- One of five equal segments that feed current to a small rotor's coils. One million a year.
- Distances are from the end that faces the coils. Brushes, 3 x 3 mm, press on with about 0.7 N from 5 to 8 mm, on a finished track 8 mm across.
- A phenolic hub, 10.4 mm long, is moulded round the segments and is all that holds them at 5,850 rpm. It has an outer band from 2 to 3.4 mm.
- Neighbouring segments must stay insulated from each other.
- The coil wire reaches each segment in front of the band and is joined there by heat and pressure.
- Current 0.6 A, up to 4.3 A in a short stall.
- The track is skimmed by 0.1 mm on the finished rotor.

Copper carries the current and runs well under carbon. At a million a year each bar is stamped from 0.6 mm strip and curved to the track.

Five bars share the circle at 72 degrees each. A bar covers 63, which leaves a 0.6 mm gap for insulation. The full-width part runs from 2 to 8.6 mm, so the hub's band grips its front end and the brush still has copper on both sides. Skimming leaves 0.5 mm of thickness under the brush.

At the rear a 1.2 mm wide claw bends inward by 0.7 mm into the phenolic. Band and claw together stop the bar from lifting at speed.

At the front a tang of the same width folds outward into a hook with a 0.3 mm gap. The wire loops through it, and an electrode closes the hook and fuses the joint. No solder is needed close to the brushes.

The model, in build123d:

```python
"""Commutator bar."""

from functools import cache
from math import degrees, pi
from build123d import *

CUT = Mode.SUBTRACT
COMM_D = 8
COMM_L = 10.4
BAND_Z = 2.7
BAND_W = 1.4
BAR_T = 0.6
BAR_ARC = 63
BAR_FROM = 2
BAR_TO = 8.6
CLAW = 0.7
SKIM = 0.1
TANG_W, HOOK_L, HOOK_GAP = 1.2, 1.8, 0.3


def bar_section(rim=0, folded=False):
    """Tang, track and claw, as (radius, z); the tang is folded to a hook."""
    r, claw, bend = COMM_D / 2 + SKIM - BAR_T / 2, CLAW + rim, (BAR_T + HOOK_GAP) / 2
    fold = bend + BAR_T / 2
    start = fold if folded else 2 * fold - pi * bend - HOOK_L - rim
    with BuildSketch() as section:
        with BuildLine():
            FilletPolyline((r, start), (r, BAR_TO + BAR_T), (r - claw, BAR_TO + BAR_T + claw), radius=1.5 * BAR_T)
            if folded:
                CenterArc((r + bend, fold), bend, 180, 180)
                Line((r + 2 * bend, fold), (r + 2 * bend, HOOK_L))
        trace(line_width=BAR_T)
    return section.sketch


@cache
def make_commutator_bar(rim=0, folded=True, skimmed=True):
    """rim: how far the trimmed edges stand beyond their nominal place."""
    arc = BAR_ARC + degrees(4 * rim / COMM_D)
    with BuildPart() as bar:
        with BuildSketch(Plane.XZ.rotated((0, 0, -arc / 2))):
            add(bar_section(rim, folded))
            if skimmed:
                with Locations((COMM_D / 2, BAND_Z + BAND_W)):
                    Rectangle(BAR_T, COMM_L, align=Align.MIN, mode=CUT)
        revolve(revolution_arc=arc)
        with BuildSketch(Plane.YZ), Locations((0, (BAR_FROM + BAR_TO) / 2)):
            Rectangle(COMM_D, BAR_TO - BAR_FROM)
            Rectangle(TANG_W, 3 * COMM_L)
        extrude(amount=COMM_D, mode=Mode.INTERSECT)
    return bar.part


result = make_commutator_bar()
```
